- Pushes a microplate into the front left corner of its nest, and lets go at the loading position.
- Datum: pivot axis, on the arm's seat; x right, y back, in mm.
- Pivot: shoulder screw, 4 mm across, 6 mm under the head.
- Plate: once home, its right side is at x 3.0 and its rear side at y −49.6, with a 3.2 mm corner radius. Its underside is 3 mm above the seat.
- Spring: 4 mm outside, at y 19, 3 mm above the seat, pushing right with 5 to 6 N. With the arm open, its end is at x −1.5.
- Opening pin: fixed, 5 mm across. At the loading position its axis is at 6/38, and the arm must then stand clear of the plate.
- The carrier's side is at x −6.1, from y −45 to −10.
- Headroom: 8 mm above the seat.
- No lubrication; spills and 70% ethanol. Make 1,000 a year.

One push has to move the plate both left and forward, so the arm meets its corner with a face at 45°. Open, the face stands about 1.8 mm off a plate that is home. It touches after about 3° of swing.

The arm can swing 5.3° before it meets the carrier, so the spring presses it on the plate and not on the carrier. That needs the taper on its left side: a straight side would touch the carrier at about 3.5°, with hardly anything in hand.

Acetal slides dry on both the pivot and the steel opening pin, and ethanol doesn't harm it. The outline is flat, so it is milled from sheet, which saves a mould at 1,000 a year.

The arm is 7 mm wide and 6 mm high, and overlaps the plate's skirt by 3 mm. At the 4.1 mm pivot bore the spring causes 6 x 19 / 38 = 3 MPa. A recess 0.2 mm deep under the screw's head gives end play, and a pocket 2 mm deep keeps the spring in place.

CAD program (CadQuery, mm):

```python
"""Locking arm. About its pivot; the slanted face pushes the plate's corner."""

import cadquery as cq

PIVOT = (60.6, 92, -3)
SPRING_Y = 111

# corners (x, y, radius)
corners = [
    (-3.5, 42, 1),
    (-3.5, -12, 0),
    (-2.1, -43.8, 1),
    (5.8, -51.7, 0.5),
    (9, -47, 1),
    (7.5, -36, 3),
    (3.5, -27, 4),
    (3.5, 42, 1),
]

arm = cq.Workplane("XY").polyline([(x, y) for x, y, r in corners]).close().extrude(6)
for x, y, r in corners:
    if r:
        arm = arm.edges("|Z").edges(cq.selectors.NearestToPointSelector((x, y, 3))).fillet(r)

# end play under the pivot's head
arm = arm.cut(cq.Workplane("XY", origin=(0, 0, 5.8)).rect(8, 9).extrude(0.2))

pivot_hole = cq.Workplane("XY").circle(4.1 / 2).extrude(6)
spring_hole = (
    cq.Workplane("YZ", origin=(-3.5, SPRING_Y - PIVOT[1], 3)).circle(4.4 / 2).extrude(2)
)
arm = arm.cut(pivot_hole).cut(spring_hole)

result = arm
```
